Between a bicycle hub's freewheel and its gears sits a turning sleeve, 100,000 a year, that takes 50 Nm from three sprung pawls and passes about 900 N of wheel load from the shell to a tube within. Along the axis from the hub's middle it mates with a 20 × 28 × 4 mm shaft seal (22.7 to 26.7 mm), a 20 × 32 × 7 mm bearing (26.8 to 33.8) inside it, a 40 × 52 × 7 mm bearing (28.5 to 35.5) and a 40 mm shaft seal (40.8 to 44.8) round it, and a 2.5 mm drive plate (25 to 27.5) whose hole is cut to suit. The pawls, 34.4 to 40.4 mm, pivot at 13.4 mm radius, measure 7.2 mm from pivot to tip, stand out of a 32 mm driver body to about 17.4 mm radius and must engage within 20 degrees; the driver slides in from the outer end, where its rubber lip of 18.4 mm radius wipes at 43.3 to 43.6 mm and its flange begins at 45 mm.

Ratchet, seal track and bearing seats share one piece, so it is 16MnCr5: cold-forged with the ratchet's teeth, turned, milled, case-hardened, ground and blackened.

The ratchet has 21 teeth, 17.1 degrees apart. As 21 divides by three, all pawls bear together. Each pushes along the line from its pivot to the middle of the tooth's face, which passes 12.9 mm from the axis, so it bears 50/0.0129/3 = 1.3 kN. The teeth run from 16.3 to 17.5 mm radius and leave 2.4 mm of wall. The 32 mm bearing seat behind them would stop a broach, so a punch forms them from the outer end, and a relief turned behind them clears their ends.

The two bearing seats overlap, with centres 1.7 mm apart, so the wheel's load crosses the sleeve almost without bending it. The seal track is 39.86 mm, just under the 40 mm seat, so the outer bearing passes over it.

A hexagon of 36 mm across flats drives the plate, against a collar of 21.5 mm radius. At the outer end a 45 degree cone folds the pawls in as the driver enters, and a land of 18.2 mm radius meets the rubber lip.

CAD program (FreeCAD, mm):

```python
"""Input sleeve."""

import FreeCAD as App
import Part
from FreeCAD import Vector
from math import cos, radians, sin, sqrt

THRUST_Z = 29.8
SLEEVE_BEARING, SLEEVE_BEARING_Z = (20, 32, 7), 26.8  # inside the shell bearing, so that the wheel's load goes straight through the sleeve
SHELL_BEARING, SHELL_BEARING_Z = (40, 52, 7), 28.5
SLEEVE_SEAL, SLEEVE_Z = (20, 28, 4), 22.7
THRUST_CAGE = (75, 100, 4)
THRUST_WASHER = (75, 100, 1)
TIGHT_BORE, TIGHT_SHAFT = 0.0005, 0.01  # housings are N7, under size by this share; shafts are m5, over size by this much
CORE_Z = -4
CAM_BACK = THRUST_Z - CORE_Z - THRUST_CAGE[2] - THRUST_WASHER[2]
DRIVE_T = 2.5
HEX_AF = 36
DRIVE_Z = CORE_Z + CAM_BACK + 0.2
SLEEVE_END, SLEEVE_COLLAR_R, SLEEVE_MOUTH_R, SLEEVE_TRACK_D = 44.5, 21.5, 18.2, 39.86
RATCHET_FLOOR, RATCHET_Z, RATCHET_END = SLEEVE_BEARING_Z + SLEEVE_BEARING[2], 35.4, 40.5
RATCHET_TEETH, RATCHET_TIP, RATCHET_ROOT = 21, 16.3, 17.5
PAWL_AT = 13.4
PAWL_L = 7.2


def housing_r(bearing):
    return bearing[1] * (1 - TIGHT_BORE) / 2


def shaft_r(bearing):
    return (bearing[0] + TIGHT_SHAFT) / 2


def turned(points, count, start=0):
    """The same corners, repeated evenly round the axis."""
    angles = [radians(start + 360 / count * k) for k in range(count)]
    return [(x * cos(a) - y * sin(a), x * sin(a) + y * cos(a)) for a in angles for x, y in points]


def pawl_tip(r, reach):
    """Where an arc about a pawl's pivot crosses the circle r."""
    x = (r * r + PAWL_AT ** 2 - reach ** 2) / (2 * PAWL_AT)
    return x, -sqrt(r * r - x * x)


def polygon_face(points):
    return Part.Face(Part.makePolygon(points + points[:1]))


TOOTH_TIP, TOOTH_ROOT = pawl_tip(RATCHET_TIP, PAWL_L + 0.08), pawl_tip(RATCHET_ROOT, PAWL_L + 0.08)
RATCHET = turned([*turned([TOOTH_TIP], 1, -1.5), TOOTH_TIP, TOOTH_ROOT], RATCHET_TEETH)


def sleeve_mouth():
    """The land for the freewheel's seal, and the cone that folds the pawls in."""
    pilot = RATCHET_TIP - 0.1
    return [(SLEEVE_MOUTH_R + 0.3, SLEEVE_END), (SLEEVE_MOUTH_R, SLEEVE_END - 0.5),
            (SLEEVE_MOUTH_R, RATCHET_END + SLEEVE_MOUTH_R - pilot), (pilot, RATCHET_END)]


r, track, r_end = shaft_r(SHELL_BEARING), SLEEVE_TRACK_D / 2, SHELL_BEARING_Z + SHELL_BEARING[2] + 0.5
seat_r, seal_r = housing_r(SLEEVE_BEARING), SLEEVE_SEAL[1] / 2
profile = [
    (seal_r + 0.3, SLEEVE_Z), (SLEEVE_COLLAR_R, SLEEVE_Z), (SLEEVE_COLLAR_R, SHELL_BEARING_Z), (r, SHELL_BEARING_Z), (r, r_end),
    (track, r_end), (track, SLEEVE_END - 0.8), (track - 0.3, SLEEVE_END), *sleeve_mouth(), (RATCHET_TIP - 0.1, RATCHET_Z),
    (RATCHET_ROOT + 0.2, RATCHET_Z), (RATCHET_ROOT + 0.2, RATCHET_FLOOR), (seat_r, RATCHET_FLOOR), (seat_r, SLEEVE_BEARING_Z),
    (seal_r, SLEEVE_BEARING_Z), (seal_r, SLEEVE_Z + 0.5)]
sleeve = polygon_face([Vector(x, 0, z) for x, z in profile]).revolve(Vector(0, 0, 0), Vector(0, 0, 1), 360)

ratchet = polygon_face([Vector(x, y, RATCHET_Z) for x, y in RATCHET]).extrude(Vector(0, 0, SLEEVE_END - RATCHET_Z))

drive_h = DRIVE_Z + DRIVE_T - SLEEVE_Z
hex_corners = turned([(HEX_AF / cos(radians(30)) / 2, 0)], 6)
sleeve_hex = polygon_face([Vector(x, y, SLEEVE_Z) for x, y in hex_corners]).extrude(Vector(0, 0, drive_h))
upright = [e for e in sleeve_hex.Edges if abs(e.Vertexes[0].Z - e.Vertexes[1].Z) > 1]
sleeve_hex = sleeve_hex.makeFillet(2, upright)
around_hex = Part.makeCylinder(SLEEVE_COLLAR_R + 1, drive_h, Vector(0, 0, SLEEVE_Z)).cut(sleeve_hex)

result = sleeve.cut(ratchet).cut(around_hex).removeSplitter()
Part.show(result)
```
